Eight of these go into each oven's door hinges, so 32,000 a year. Every one joins two flat steel links, each 2 mm thick, that lie side by side with 0.3 mm between them and turn on each other through as much as 90 degrees. The eyes are punched to 5.2 mm.

The worst place is a rocker's pivot: about 1,200 N across the pin when a heavy dish stands on the open door. The hinge is warm, gets no oil after assembly, and must not rust.

The pin goes in from one side by hand, with the links already in place, and must come out again for repair.

A 5 mm shank fits the eyes with 0.2 mm of play. Strength is no problem: 1,200 / 19.6 = 61 MPa in shear, and 1,200 / (5 x 2) = 120 MPa on each eye. Wear without oil matters more, so the pin is 16MnCr5, case-hardened to 56 HRC and 0.2 mm deep, then zinc plated. Within four hours of plating the pins are baked at 200 C for eight hours, or hydrogen from the bath could crack the hard case.

At 32,000 a year it pays to head the pins from wire and roll the groove, rather than turn them. The head is 9 mm across and 1.8 mm high.

A bought retaining clip, 0.7 mm thick, snaps into a groove 4 mm in diameter and 0.75 mm wide. The groove starts 4.5 mm under the head; links and gap take 4.3 mm, so the joint turns freely. Beyond the groove 1.5 mm of shank backs the clip, with a chamfer to find the eyes.

The model, in CadQuery:

```python
"""Hinge pin."""

import cadquery as cq

PIN = 5
PIN_HEAD = 9
PIN_HEAD_H = 1.8
PIN_GRIP = 4.5
PIN_GROOVE = 4
PIN_END = 1.5
CLIP = 0.7
PIN_L = PIN_GRIP + CLIP + 0.05 + PIN_END

head = cq.Workplane("XY").circle(PIN_HEAD / 2).extrude(PIN_HEAD_H).edges("%CIRCLE").fillet(0.3)
shank = cq.Workplane("XY").circle(PIN / 2).extrude(-PIN_L).faces("<Z").edges().chamfer(0.3)
groove = (
    cq.Workplane("XY")
    .workplane(offset=-PIN_GRIP)
    .circle(PIN)
    .circle(PIN_GROOVE / 2)
    .extrude(-CLIP - 0.05)
)

result = head.union(shank).cut(groove)
```
